- One of two blades in the middle of a meat mixer's paddle, on opposite sides of the shaft.
- The shaft is round, 25.4 mm; the blade is welded on with its face 30 degrees from the shaft's axis.
- Together the two must sweep the tub's bottom between two fixed fins, whose facing sides are 160 mm apart. The blades' centres are 69 mm apart.
- From each centre there are at least 35.8 mm free toward the nearer fin, after allowing for the paddle's slide when it is taken out.
- Tub: 130.5 mm inside radius about the shaft.
- Load: up to 75 N m on a single blade when it jams, turning either way.
- Food contact, salt, brushing. 4,000 a year.

Two blades 69 mm apart leave no unswept ring between them only if each covers more than 34.5 mm either way along the shaft. A head 78 mm long, set at 30 degrees, covers 35.4. The two paths overlap by about 2 mm, and the fins are still cleared.

The shape is a symmetrical T, so the same piece fits both places. Its outer edge reaches 126 mm and is curved to a 504 mm radius; seen along the shaft, the slanted edge then follows the tub's bottom at about 4 mm.

I cut it by laser from 6.35 mm 304 plate and round the corners to 6 mm. The stem grows from 32 mm under the head to 56 at the shaft, as the bending moment does. At a jam the root sees 770 N x 99 mm, about 200 MPa against a yield of 215. In 5 mm plate it would be over 320.

CAD program (OpenSCAD, mm):

```openscad
// Middle blade.

$fn = 96;

BLADE_T = 6.35;
PADDLE_D = 25.4;
SWEEP_R = 126;
TWIST = 30;
STEM_ROOT = 60;
STEM_NECK = 28;
HEAD_DEPTH = 28;
BLADE_CORNER = 6;
EDGE_R = SWEEP_R / pow(sin(TWIST), 2);  // the twisted edge follows the tub's bottom
SADDLE_R = 80;
SADDLE_GAP = 0.52;
MIDDLE_BLADE_W = 78;
left = -MIDDLE_BLADE_W / 2;
right = MIDDLE_BLADE_W / 2;
neck = 0;

top = SWEEP_R - HEAD_DEPTH / 2;

module head() {
    translate([0, SWEEP_R - EDGE_R])
        difference() {
            circle(EDGE_R, $fn = 1440);
            circle(EDGE_R - HEAD_DEPTH, $fn = 1440);
        }
}

module stem() {
    polygon([
        [-STEM_ROOT / 2, 0],
        [STEM_ROOT / 2, 0],
        [neck + STEM_NECK / 2, top],
        [neck - STEM_NECK / 2, top],
    ]);
}

module width() {
    translate([left, 0])
        square([right - left, EDGE_R]);
}

module saddle() {
    translate([0, PADDLE_D / 2 + SADDLE_GAP - SADDLE_R])
        circle(SADDLE_R, $fn = 360);
}

// Rounds outer and inner corners alike.
module round_corners(r) {
    offset(r = r) offset(delta = -r)
        offset(r = -r) offset(delta = r)
            children();
}

linear_extrude(height = BLADE_T, center = true)
    difference() {
        round_corners(BLADE_CORNER)
            intersection() {
                union() {
                    head();
                    stem();
                }
                width();
            }
        saddle();
    }
```
